The root segment of a robot hand's thumb is driven by a rod and carries the rest of the thumb. Datum: the root joint's axis; x towards the palm plate, y along the thumb.

- Root joint (0, 0): two 3.96 mm sleeves enter from both sides. Their 0.5 mm flanges lie between the segment and two fixed plates 5.2 mm apart, with 0.1 mm of play at each face.
- Next joint (−5.7, 19.4) and a link (−10.8, 17.2): M2 screws thread into the segment, with no nut. The link's collar is 5 mm wide.
- Rod post (−14.2, 8): foot 6.6 mm wide, held by an M2 screw from the other face.
- The palm plate's face is at x = 9; the segment swings through 76°.
- The rod pulls with 22 N, 11 mm off the segment's face.
- 800 a year, indoors.

The fixed plates leave 5.2 − 1.0 − 0.2 = 4.0 mm for the segment, which is also two diameters of M2 thread. Acrylic of 4 mm therefore suits, but only sheet gauged at 3.9 to 4.1 mm: stock sheet can be 0.2 mm or more over size, which takes up all the play and jams the joint. It is laser-cut, then reamed, drilled and tapped.

The root hole is reamed to 4 mm, for 0.04 mm of play on the sleeves, and has a 0.3 mm lead-in on one face. The outline round it has a radius of 8.4 mm, so it turns 0.6 mm clear of the palm plate.

The rod's pull tips the post with 22 N × 11 mm = 240 N mm. A lug of 3.3 mm radius supports the whole of the post's foot, and a plain 2.1 mm hole lets the screw clamp it. The lug joins the body through hollows of 1.2 and 3 mm radius, because a sharp inner corner would start a crack. The link's thread has at least 1.9 mm of wall.

The part in build123d (millimetres):

```python
"""Thumb first segment."""

from collections import namedtuple
from math import asin, atan2, cos, sin
from build123d import *

Z = Vector(0, 0, 1)
TAPPED_T = 4  # the segment's thickness, so that M2 threads are two diameters deep
M2 = 2
SLEEVE_HOLE = 4
SLEEVE_BORE = 2.1
LUG_R = 3.3
TAB_AT = 5.1
ANCHOR_REACH = 17.5
LEAD_IN = 0.3
Linkage = namedtuple("Linkage", "middle end anchor tail nose heel stop lug")
THUMB = Linkage(
    middle=Vector(-5.7, 19.4), end=Vector(-15.2, 39), anchor=Vector(ANCHOR_REACH, TAB_AT), tail=Vector(-12.6, 15.2),
    nose=Vector(-10.8, 17.2), heel=Vector(-9, 36.2), stop=Vector(-11, 29.6), lug=Vector(-14.2, 8),
)
KNUCKLE = Vector(0, 0)
THUMB_FIRST_OUTLINE = [(KNUCKLE, 8.4), (THUMB.middle, 4.5), ((-11.8, 18.2), 2.2), ((-13.9, 12.6), -1.2), (THUMB.lug, LUG_R), ((-13.5, 1), -3)]


def belt(circles):
    """A face inside a line that runs anticlockwise round circles (centre, radius); a negative radius is a hollow."""
    circles = [(Vector(centre), radius) for centre, radius in circles]
    runs = []
    for (a, ra), (b, rb) in zip(circles, circles[1:] + circles[:1]):
        angle = atan2((b - a).Y, (b - a).X) - asin((rb - ra) / (b - a).length)
        right = Vector(sin(angle), -cos(angle))
        runs.append((a + right * ra, b + right * rb))
    with BuildSketch() as face:
        with BuildLine():
            for (start, end), (following, _) in zip(runs, runs[1:] + runs[:1]):
                Line(start, end)
                if (following - end).length > 1e-6:
                    TangentArc(end, following, tangent=end - start)
        make_face()
    return face.sketch


def plate_of(face, thickness, holes):
    """A flat plate with holes (centre, diameter); a sleeve's hole has its lead-in at the top."""
    with BuildPart() as plate:
        extrude(face, amount=thickness, dir=Z)
        for centre, diameter in holes:
            with Locations(Vector(centre) + Z * thickness):
                if diameter == SLEEVE_HOLE:
                    CounterSinkHole(diameter / 2, diameter / 2 + LEAD_IN, counter_sink_angle=90)
                else:
                    Hole(diameter / 2)
    return plate.part


face = belt(THUMB_FIRST_OUTLINE)

result = plate_of(face, TAPPED_T, [(KNUCKLE, SLEEVE_HOLE), (THUMB.lug, SLEEVE_BORE), (THUMB.middle, M2), (THUMB.nose, M2)])
```
